Central body of a 12 x 23 mm micro servo, gears above, motor below. Datum: middle of the upper seam, z up.
- Seams at z 0 and -10.3. Both neighbours have a rebate 0.45 mm inside the outline, 0.8 deep, ending 3 mm from the corners.
- Idler pin, 1 mm, at y 0.3, foot at z -3.9; 13 N sideways at stall. Its lowest gear, 9.6 mm across, rests at z -0.4.
- Potentiometer from above: diameter 9.4, height 3.6, axis y -5.5, base z -5.1, flat 4.1 mm toward +y. Three legs at x -3.5, pitch 1.5. It takes pushes on the horn.
- Motor from below: diameter 10, flats 8 apart along y, axis y 5.9, face z -1.5, boss 4 x 0.8.
- Four 1 mm screws pass at (±4.8, ±10.3).
- A lead 1.1 mm thick lies on a floor 4 mm below the lower seam, in a -y notch 3.9 wide, narrowing 2.5 degrees a side. Hold it against a tug.
- 200,000 a year.

One piece places all three shafts, so no seam between parts enters their spacing. The cup and the pin's socket are formed from above and the motor's ribs from below, so the two mould halves must line up closely. It is injection moulded in PA6-GF30, stiff enough for a 0.9 mm deck and lips 0.4 mm thick.

The deck lies 0.6 mm below the seam; the motor stops under it, its boss piloted in a hole. Four round-nosed ribs, 3 mm high, overlap the motor's flats by 0.05 mm a side, so they grip it and stop it turning. The block between cup and motor also houses the pin's blind socket.

The potentiometer stands in a cup with a 0.9 mm floor, which takes the pushes. Five small beads centre it, where a full-round press fit would depend on the whole bore. A window passes the legs, and four reliefs core out the cup's thick corners.

The screw passages taper from both ends to 1.15 mm in the middle, so straight core pins can form them. A tongue reaches into the notch and leaves 0.85 mm for the 1.1 mm lead.

CAD program (CadQuery, mm):

```python
"""Middle case. Origin: the middle of the upper seam."""

import math
import cadquery as cq

CASE_W = 12
CASE_L = 23
COVER_H, MIDDLE_H = 4.9, 10.3
DECK_SINK = 0.6
CORNER_R = 0.6
EDGE_R = 0.3
SEAM_BREAK = 0.1
WALL = 0.9
DRAFT, INSIDE_R, BOSS_BLEND_R = 0.5, 0.25, 0.5
LEAD_IN, SMALL_LEAD_IN = 0.3, 0.15  # the lead-ins of small bores and shafts are LEAD_IN long and SMALL_LEAD_IN wide
LIP_H, LIP_PLAY, STEP_T = 0.7, 0.05, 0.45  # the middle case has a locating lip at both seams
LIP_END = 3.1
SCREW_X, SCREW_Y = 4.8, 10.3
SCREW_CLEAR_D = 1.15
SCREW_BOSS_R = 1.25
MOTOR_CENTRES = 5.6
CENTRES = 5.8
DECK_GAP = 0.2
OUTPUT_Y = -5.5
IDLER_Y = OUTPUT_Y + CENTRES
MOTOR_Y = IDLER_Y + MOTOR_CENTRES
SEAT_PLAY = 0.01
CRUSH = 0.05
PIN_D = 1
PIN_DEPTH = 3.3
PIN_BOSS_R = 1.1
NOSE_D = 4
MOTOR_FLATS = 8
RIB_H, RIB_W, RIB_PROUD, RIB_X = 3, 0.8, 0.2, 0.9
END_RIB_X, END_RIB_L = 2, 1.2
POT_D, POT_H, POT_FLAT, POT_SINK = 9.4, 3.6, 4.1, 0.9
POT_LEG_X = -3.5
CUP_DEPTH = POT_SINK + POT_H
CUP_BEAD_R, CUP_CORNER, LEG_WINDOW = 0.4, 2.6, (1.2, 4.8)
CUP_BEAD_ANGLES = (-90, 20, 160)
CUP_RELIEF_R, CUP_RELIEF_ANGLES = 0.9, (-32, -58, -122, -148)  # they core out the cup's thick corners
CORE_D = 1.1
LEAD_PINCH = 0.25  # the tongue squeezes the insulation, and so keeps a pull off the solder
NOTCH_W, NOTCH_DRAFT, TONGUE_SETBACK = 3.9, 2.5, 0.1
ON_FLOOR = (True, True, False)
SCREWS = [(sx * SCREW_X, sy * SCREW_Y) for sy in (-1, 1) for sx in (-1, 1)]


def level(z, y=0):
    return cq.Workplane("XY", origin=(0, y, z))


def polar(radius, degrees):
    return radius * math.cos(math.radians(degrees)), radius * math.sin(math.radians(degrees))


def cone(bottom_r, top_r, height, z=0):
    return cq.Workplane(obj=cq.Solid.makeCone(bottom_r, top_r, height, cq.Vector(0, 0, z)))


def room(rim, depth):
    """The inside of a case part from its rim, upward or downward, with a screw boss blended into each corner."""
    outline = (
        cq.Sketch()
        .rect(CASE_W - 2 * WALL, CASE_L - 2 * WALL)
        .push(SCREWS)
        .circle(SCREW_BOSS_R, mode="s")
        .reset()
        .clean()
        .vertices()
        .fillet(BOSS_BLEND_R)
        .reset()
    )
    hollow = level(0).placeSketch(outline).extrude(abs(depth), taper=DRAFT).faces(">Z").edges().fillet(INSIDE_R)
    if depth < 0:
        hollow = hollow.mirror("XY")
    return hollow.translate((0, 0, rim))


def lip(inset, thickness, height, end=LIP_END, lead_in=0.0):
    """Four straight lengths of lip on z = 0, their outer faces inset from the case's outline."""
    lengths = level(0).box(CASE_W - 2 * inset, CASE_L - 2 * inset, height, centered=ON_FLOOR)
    if lead_in:
        lengths = lengths.faces(">Z").edges().chamfer(lead_in)
    inside = level(0).box(
        CASE_W - 2 * (inset + thickness), CASE_L - 2 * (inset + thickness), height, centered=ON_FLOOR
    )
    corners = level(0).rarray(CASE_W, CASE_L, 2, 2).box(2 * end, 2 * end, height, centered=ON_FLOOR)
    return lengths.cut(inside).cut(corners)


def notch_outline(top, depth, play=0.0):
    """The lead's notch as seen on the end wall, narrowing downward from the seam at height top."""
    half, narrowing = NOTCH_W / 2 - play, depth * math.tan(math.radians(NOTCH_DRAFT))
    return (
        cq.Workplane("XZ")
        .workplane(offset=CASE_L / 2 - WALL)
        .polyline([(-half, top), (-half + narrowing, top - depth), (half - narrowing, top - depth), (half, top)])
        .close()
    )


def mouth(d, up=True, width=SMALL_LEAD_IN):
    """The lead-in of a hole that opens upward or downward at z = 0."""
    if up:
        return cone(d / 2 - width / 2, d / 2 + width, 1.5 * LEAD_IN, -1.5 * LEAD_IN)
    return cone(d / 2 + width, d / 2 - width / 2, 1.5 * LEAD_IN)


def cup_pocket():
    """The potentiometer's room, hanging from z = 0: five crush beads centre it, and its legs pass through a window in the floor."""
    # the potentiometer's round body with its key flat
    radius, flat = (POT_D + SEAT_PLAY) / 2, POT_FLAT + SEAT_PLAY / 2
    flare = CUP_DEPTH * math.tan(math.radians(DRAFT))
    keyed = (
        cq.Workplane("YZ")
        .polyline([(-POT_D, -CUP_DEPTH), (flat, -CUP_DEPTH), (flat + flare, 0), (-POT_D, 0)])
        .close()
        .extrude(POT_D, both=True)
    )
    pocket = cone(radius, radius + flare, CUP_DEPTH, -CUP_DEPTH).intersect(keyed)

    relief = cone(CUP_RELIEF_R, CUP_RELIEF_R + CUP_DEPTH * math.tan(math.radians(2 * DRAFT)), CUP_DEPTH, -CUP_DEPTH)
    for angle in CUP_RELIEF_ANGLES:
        pocket = pocket.union(relief.translate((*polar(POT_D / 2, angle), 0)))

    beads = [polar(POT_D / 2 - CRUSH + CUP_BEAD_R, angle) for angle in CUP_BEAD_ANGLES]
    beads += [(side * RIB_X, POT_FLAT - CRUSH + CUP_BEAD_R) for side in (-1, 1)]
    pocket = pocket.cut(level(-CUP_DEPTH).pushPoints(beads).circle(CUP_BEAD_R).extrude(RIB_H))

    window = (
        level(-CUP_DEPTH - WALL)
        .center(POT_LEG_X, 0)
        .rect(*LEG_WINDOW)
        .extrude(WALL)
        .edges("|Z")
        .fillet(EDGE_R)
    )
    return pocket.union(window)


deck, under_deck = -DECK_SINK, -DECK_SINK - WALL
cup_end = OUTPUT_Y + POT_FLAT + WALL
near_side, far_side = (MOTOR_Y + side * (MOTOR_FLATS / 2 - CRUSH) for side in (-1, 1))

case_outline = cq.Sketch().rect(CASE_W, CASE_L).vertices().fillet(CORNER_R).reset()
case = (
    level(-MIDDLE_H)
    .placeSketch(case_outline)
    .extrude(MIDDLE_H, taper=DRAFT)
    .faces(">Z")
    .edges()
    .chamfer(SEAM_BREAK)
    .cut(room(0, deck))
    .cut(room(-MIDDLE_H, MIDDLE_H + under_deck))
)

# under the deck: the idler pin's boss, and the round-nosed ribs that grip the motor and key it by its flats
nose_r = RIB_W / 2
rib_start = cup_end - WALL
boss_end = near_side - RIB_PROUD
boss_x = RIB_X - math.sqrt(nose_r**2 - (nose_r - RIB_PROUD) ** 2)
ribs = (
    level(under_deck)
    .moveTo(-RIB_X, rib_start)
    .lineTo(RIB_X, rib_start)
    .tangentArcPoint((nose_r, nose_r))
    .lineTo(RIB_X + nose_r, near_side - nose_r)
    .threePointArc((RIB_X, near_side), (boss_x, boss_end))
    .lineTo(-boss_x, boss_end)
    .threePointArc((-RIB_X, near_side), (-RIB_X - nose_r, near_side - nose_r))
    .lineTo(-RIB_X - nose_r, rib_start + nose_r)
    .tangentArcPoint((nose_r, -nose_r))
    .close()
    .extrude(-RIB_H)
    .faces("<Z")
    .edges()
    .chamfer(LEAD_IN)
)
end_ribs = (
    level(under_deck)
    .pushPoints([(side * END_RIB_X, far_side + END_RIB_L / 2) for side in (-1, 1)])
    .slot2D(END_RIB_L, RIB_W, 90)
    .extrude(-RIB_H)
    .faces("<Z")
    .edges()
    .chamfer(LEAD_IN)
)
case = case.union(ribs).union(end_ribs)

# the potentiometer's cup, tied to three walls
cup_x, cup_start = (CASE_W - WALL) / 2, -(CASE_L - WALL) / 2
cup = (
    level(0)
    .polyline(
        [
            (-cup_x, cup_start),
            (cup_x, cup_start),
            (cup_x, cup_end - CUP_CORNER),
            (cup_x - CUP_CORNER, cup_end),
            (-cup_x + CUP_CORNER, cup_end),
            (-cup_x, cup_end - CUP_CORNER),
        ]
    )
    .close()
    .extrude(CUP_DEPTH, taper=DRAFT)
    .mirror("XY")
    .translate((0, 0, under_deck))
)
case = case.union(cup)

# the three shaft positions
case = case.cut(cup_pocket().translate((0, OUTPUT_Y, deck)))
case = case.cut(level(under_deck, MOTOR_Y).circle((NOSE_D + SEAT_PLAY) / 2).extrude(WALL))
case = case.cut(mouth(NOSE_D + SEAT_PLAY, up=False).translate((0, MOTOR_Y, under_deck)))
case = case.union(level(deck, IDLER_Y).circle(PIN_BOSS_R).extrude(DECK_GAP))
case = case.cut(level(deck + DECK_GAP, IDLER_Y).circle((PIN_D + SEAT_PLAY) / 2).extrude(-(PIN_DEPTH + DECK_GAP)))
case = case.cut(mouth(PIN_D + SEAT_PLAY).translate((0, IDLER_Y, deck + DECK_GAP)))

# screw passages, cored from both ends
waist_r = SCREW_CLEAR_D / 2
end_r = waist_r + MIDDLE_H / 2 * math.tan(math.radians(DRAFT))
passage = (
    cq.Workplane("XZ")
    .polyline([(0, 0), (0, -MIDDLE_H), (end_r, -MIDDLE_H), (waist_r, -MIDDLE_H / 2), (end_r, 0)])
    .close()
    .revolve(360, (0, 0, 0), (0, 1, 0))
)
for x, y in SCREWS:
    case = case.cut(passage.translate((x, y, 0)))

# lips for the top case and for the cover
locating = lip(STEP_T + LIP_PLAY, WALL - STEP_T - LIP_PLAY, LIP_H, lead_in=INSIDE_R)
case = case.union(locating)
case = case.union(locating.rotate((0, 0, 0), (1, 0, 0), 180).translate((0, 0, -MIDDLE_H)))

# the tongue that closes the notch and pinches the lead
tongue = notch_outline(-MIDDLE_H, COVER_H - WALL - CORE_D + LEAD_PINCH, LIP_PLAY).extrude(WALL - TONGUE_SETBACK)
case = case.union(tongue).faces("<Z").edges("|X").fillet(INSIDE_R)

result = case
```
